Driving wheel for a 0.2 kg indoor robot, pushed straight onto a micro servo's output. 3,000 a year.

Datum: the wheel's inner face, z outward along the axle, in mm.
- Output: 21-tooth spline, 4.8 over the teeth and 4.3 at the roots, ending at z = 4.3. It has a 1.7 hole, 6 deep, for a 2.2 × 6.5 tapping screw with a 4.2 head, 1.8 high.
- The servo's gear tower, 11.6 across with a 5.4 boss on its edge, reaches to z = 1.1 and must not rub.
- Tyre: rubber, 8 wide, moulded with a 51.8 bore and a 53.8 groove, 2 wide, at mid-width. It needs 1.2 of stretch on the diameter.
- Nothing may stand out beyond the tyre.
- Torque up to 0.15 N m; up to 25 N down on the wheel when a hand presses on the robot.

The tyre's bore plus its stretch gives a 53 rim, with a 55 rib to hold it. At 3,000 a year a two-part mould pays, and ABS gives crisp spline teeth. The mould parts through the rib, with 1° of draft each way, and the gate's scar hides under the tyre.

The hub is cored from behind. Its boss starts at z = 1.6, 0.5 clear of the tower, and grips 2.7 of spline. The screw sits in a recess with its head 0.6 inside the outer face.

Five spokes, 5.2 wide, are slotted into pairs of 1.2 legs, as thin as the hub's skirt. At 0.15 N m each spoke carries 150 ÷ (5 × 17) = 1.8 N, about 6 MPa in its legs. The worst case is 25 N on the 1.6 thick rim midway between spokes: 25 × 27/8 ÷ (8 × 1.6²/6) = 25 MPa, which ABS stands now and then.

The part in CadQuery (millimetres):

```python
"""Wheel."""

from math import cos, radians, sin, tan
import cadquery as cq

DRAFT = 1
WHEEL_W = 8
RIM_D, RIM_BORE, RIM_LEDGE = 53, 49.8, 0.5
RIM_RIB_D, RIM_RIB_W, RIB_FLANK = 55, 2, 0.3  # keeps the tyre on
WHEEL_PARTING = WHEEL_W / 2
HUB_D, HUB_FACE, HUB_BACK = 19, 6.8, 2.2
HUB_WALL, HUB_SKIRT, ROOT_R, ROOT_CORE_R = 2, 1.2, 0.4, 8.4
HUB_BOSS_D, HUB_BOSS_END = 8, 1.6
HUB_HOLE_D, HUB_HOLE_R, HUB_HOLE_ANGLE = 2.8, 6.2, 55
HUB_RECESS_D, HUB_SCREW_SEAT, HUB_SCREW_HOLE = 5, 5.6, 2.4
SPOKES, SPOKE_W, SPOKE_BACK_AT_RIM, SPOKE_ROOT_R = 5, 5.2, 3.6, 0.8
SPOKE_SLOT_W, SPOKE_SLOT_FROM, SPOKE_SLOT_TO, SPOKE_SLOT_R = 2.8, 11, 22.5, 1
SPLINE_D = 4.8
SPLINE_ROOT_D = 4.3
SPLINE_TEETH = 21
SPLINE_GRIP, SPLINE_PLAY = 2.7, 0.04


def slant(height):
    """How far a drafted wall leans over that height."""
    return height * tan(radians(DRAFT))


def spline_points(play=0.0):
    step = 180 / SPLINE_TEETH
    radii = [(SPLINE_D + play) / 2, (SPLINE_ROOT_D + play) / 2]
    return [(radii[k % 2] * cos(radians(k * step)), radii[k % 2] * sin(radians(k * step))) for k in range(2 * SPLINE_TEETH)]


mid, rim, bore, hub, boss = WHEEL_PARTING, RIM_D / 2, RIM_BORE / 2, HUB_D / 2, HUB_BOSS_D / 2
web, skirt, rib, recess = HUB_FACE - HUB_WALL, hub - HUB_SKIRT, RIM_RIB_W / 2, HUB_RECESS_D / 2

# the windows between the spokes, and each spoke's slot
slot = cq.Sketch().rect(SPOKE_SLOT_TO - SPOKE_SLOT_FROM, SPOKE_SLOT_W).vertices().fillet(SPOKE_SLOT_R).reset()
openings = (
    cq.Sketch()
    .circle(bore - RIM_LEDGE)
    .circle(hub, mode="s")
    .parray(bore / 2, 0, 360, SPOKES)
    .rect(bore, SPOKE_W, mode="s")
    .reset()
    .vertices()
    .fillet(SPOKE_ROOT_R)
    .reset()
    .parray((SPOKE_SLOT_TO + SPOKE_SLOT_FROM) / 2, 0, 360, SPOKES)
    .each(lambda loc: slot.moved(loc))
    .reset()
)

# boss, hub cored from behind, a disc that grows shallower outward, and the rim with the tyre's rib
profile = [
    (0, HUB_BOSS_END), (boss, HUB_BOSS_END), (boss + slant(web - HUB_BOSS_END), web), (skirt - slant(web - HUB_BACK), web), (skirt, HUB_BACK),
    (hub + 2 * SPOKE_ROOT_R, HUB_BACK), (bore, SPOKE_BACK_AT_RIM), (bore + slant(mid), 0), (rim - slant(mid), 0), (rim, mid - rib),
    (RIM_RIB_D / 2, mid - rib + RIB_FLANK), (RIM_RIB_D / 2, mid + rib - RIB_FLANK), (rim, mid + rib), (rim - slant(mid), WHEEL_W),
    (bore + slant(WHEEL_W - HUB_FACE), WHEEL_W), (bore, HUB_FACE), (recess + slant(HUB_FACE - HUB_SCREW_SEAT), HUB_FACE),
    (recess, HUB_SCREW_SEAT), (0, HUB_SCREW_SEAT),
]
section = (
    cq.Sketch()
    .polygon([*profile, profile[0]])
    .vertices()
    .filter(lambda v: (abs(v.Center().y - web) < 0.01 and v.Center().x > boss) or abs(v.Center().x - bore) < 0.001)
    .fillet(ROOT_R)
    .reset()
)
wheel = cq.Workplane("XZ").placeSketch(section).revolve(360, (0, 0, 0), (0, 1, 0))

# drafted from both faces to the parting
windows = cq.Workplane("XY").placeSketch(openings).extrude(mid, taper=DRAFT)
wheel = wheel.cut(windows).cut(windows.mirror("XY", (0, 0, mid)))

# the spokes' roots are cored too
root_cores = (
    cq.Workplane("XY", origin=(0, 0, HUB_BACK))
    .polarArray(ROOT_CORE_R, 0, 360, SPOKES)
    .circle(SPOKE_SLOT_W / 2)
    .extrude(web - HUB_BACK - ROOT_R, taper=DRAFT)
)
wheel = wheel.cut(root_cores)

spline = cq.Workplane("XY", origin=(0, 0, HUB_BOSS_END)).polyline(spline_points(SPLINE_PLAY)).close().extrude(SPLINE_GRIP)
lead_in = cq.Solid.makeCone(SPLINE_D / 2 + 0.3, SPLINE_ROOT_D / 2 - 0.1, 0.65, pnt=cq.Vector(0, 0, HUB_BOSS_END))
wheel = wheel.cut(spline).cut(cq.Workplane(obj=lead_in))

holes = (
    cq.Workplane("XY")
    .circle(HUB_SCREW_HOLE / 2)
    .polarArray(HUB_HOLE_R, HUB_HOLE_ANGLE, 360, 2)
    .circle(HUB_HOLE_D / 2)
    .extrude(WHEEL_W)
)
result = wheel.cut(holes)
```
